Two small motors drive the front wheels of a toy dog, each through three identical double gears in a row and a last single gear. Design the double gear: six in a toy, 600,000 a year.

- Each turns on a fixed 2 mm steel pin, between thrust faces 4.4 mm apart.
- Step-down: 2.8 to 1 from one gear to the next, at 9.5 mm between pins. Each gear sits 2.1 mm further out than the one before.
- The first is driven by a 10-tooth pinion of module 0.5 with a profile shift of +0.35, at up to 13,000 rpm.
- The third drives a 40-tooth gear with a shift of −0.35 and a 2.1 mm face, at 12.5 mm. That gear passes up to 60 mN m.
- A child may push the toy, so the train must also run backward.
- Little noise, and no oil after assembly.

Module 0.5 and 9.5 mm between pins leave 38 teeth for a pair, and 2.8 to 1 splits them into 28 and 10. Both gears are moulded as one piece in acetal, which runs dry on steel.

Ten teeth would be undercut at the root, so the pinion is shifted by +0.35, like the motor's. The wheel is shifted by −0.35, which keeps the centre distance. These are spur teeth, so the train turns backward when pushed.

The wheel's face is 1.8 mm and the pinion's 2.4 mm. With a step of 2.1 mm, the next wheel lies wholly within the pinion's teeth and clears this wheel by 0.3 mm. The whole gear is 4.2 mm long, with 0.1 mm free at each end.

The third gear is loaded most: 60 mN m at a 10 mm radius is 6 N on a tooth. That makes 6 / (2.1 × 0.5 × 0.3) = 19 MPa, which acetal bears. The bore of 2.12 mm runs free on the pin.

CAD program (CadQuery, mm):

```python
"""Compound gear."""

import math
import cadquery as cq

MODULE, SHIFT, BACKLASH = 0.5, 0.35, 0.05
PINION_TEETH = 10
WHEEL_TEETH = 28
WHEEL_FACE = 1.8
PINION_FACE = 2.4
PIN_BORE = 2.12


def polar(origin, reach, angle):
    return (origin[0] + reach * math.cos(math.radians(angle)), origin[1] + reach * math.sin(math.radians(angle)))


def gear_outline(plane, module, teeth, shift, backlash=BACKLASH):
    """Involute teeth of 20 degrees, the first along +X."""
    pressure, pitch = math.radians(20), module * teeth / 2
    base, root = pitch * math.cos(pressure), pitch - (1.25 - shift) * module
    tip = pitch + ((0.85 if shift > 0 else 1) + shift) * module
    thick = module * (math.pi / 2 + 2 * shift * math.tan(pressure)) - backlash

    def flank(r, way, k):
        roll = math.acos(min(base / r, 1))
        half = math.degrees(thick / 2 / pitch + math.tan(pressure) - pressure - math.tan(roll) + roll)
        return polar((0, 0), r, way * half + 360 * k / teeth)

    foot = max(base, root)
    middle = (foot + tip) / 2
    outline = plane.moveTo(*flank(root, -1, 0))
    for k in range(teeth):
        if base > root:
            outline = outline.lineTo(*flank(base, -1, k))
        outline = (
            outline.threePointArc(flank(middle, -1, k), flank(tip, -1, k))
            .lineTo(*flank(tip, 1, k))
            .threePointArc(flank(middle, 1, k), flank(foot, 1, k))
        )
        if base > root:
            outline = outline.lineTo(*flank(root, 1, k))
        outline = outline.lineTo(*flank(root, -1, k + 1))
    return outline.close()


def toothed(module, teeth, shift, start, end, backlash=BACKLASH):
    plane = cq.Workplane("XY", origin=(0, 0, start))
    return gear_outline(plane, module, teeth, shift, backlash).extrude(end - start)


result = (
    toothed(MODULE, WHEEL_TEETH, -SHIFT, 0, WHEEL_FACE)
    .union(toothed(MODULE, PINION_TEETH, SHIFT, WHEEL_FACE, WHEEL_FACE + PINION_FACE))
    .faces(">Z")
    .workplane(origin=(0, 0, 0))
    .hole(PIN_BORE)
)
```
